A handheld infrared beacon has a glued case of light 3 mm board, and its end wall has to hold the on-off switch. One a year.

The wall stands on the base between two sides 70 mm apart and is 16 mm high. Datum: its middle and its lower edge. A bracing frame is glued behind its top 3 mm.

The switch snaps in from outside. Its rim is 15 x 10.5, its cut-out 13.7 x 8.5, and spring wedges at its two ends catch behind a panel of 0.8 to 2 mm. With its tags it reaches 16.5 in from the wall's outer face. A battery holder inside fills x −30 to 6, starting 7 in from that face. Thumbs push the switch with about 5 N, many times a session.

The wedges need a hard edge, and paper-faced foam would crush under them. This wall is therefore 3 mm acrylic, laser-cut, white.

Three millimetres is too thick for the switch, yet the wall should match the case's 3 mm board. A slot 17 x 6, milled 1.5 deep in the inner face across the cut-out, leaves a 1.5 panel just where the wedges catch. The rest stays at full thickness.

The switch sits at x 24, clear of the battery holder, with 2.5 left between the relief's end and the side wall. Its middle is 7.5 up. The cut-out then ends at 11.75, below the frame at 13, and 3.25 of acrylic remains beneath it.

The model, in build123d:

```python
"""Beacon rear. Of white acrylic, as the switch's wedges need a hard edge to catch on"""

from build123d import *

ACRYLIC_T = 3
FOAM_T = 3  # paper-faced foam board
ROCKER_CUT = (13.5, 8.5)
ROCKER_PANEL, ROCKER_SEAT = 1.5, (ROCKER_CUT[0] + 0.2, ROCKER_CUT[1])  # what its wedges catch behind, and the cut-out in that
ROCKER_RELIEF = (17, 6)  # a slot across the cut-out thins the acrylic from behind to that panel
BEACON_W = 76
BEACON_H = 22
BEACON_IN, BEACON_WALL_H = BEACON_W - 2 * FOAM_T, BEACON_H - 2 * FOAM_T
BEACON_SWITCH = (24, 7.5)

with BuildPart() as rear:
    with BuildSketch():
        Rectangle(BEACON_IN, BEACON_WALL_H, align=(Align.CENTER, Align.MIN))
        with Locations(BEACON_SWITCH):
            Rectangle(*ROCKER_SEAT, mode=Mode.SUBTRACT)
    extrude(amount=ACRYLIC_T)
    with BuildSketch(Plane.XY.offset(ROCKER_PANEL)):  # relief for the wedges
        with Locations(BEACON_SWITCH):
            SlotOverall(*ROCKER_RELIEF)
    extrude(amount=ACRYLIC_T - ROCKER_PANEL, mode=Mode.SUBTRACT)

result = rear.part
```
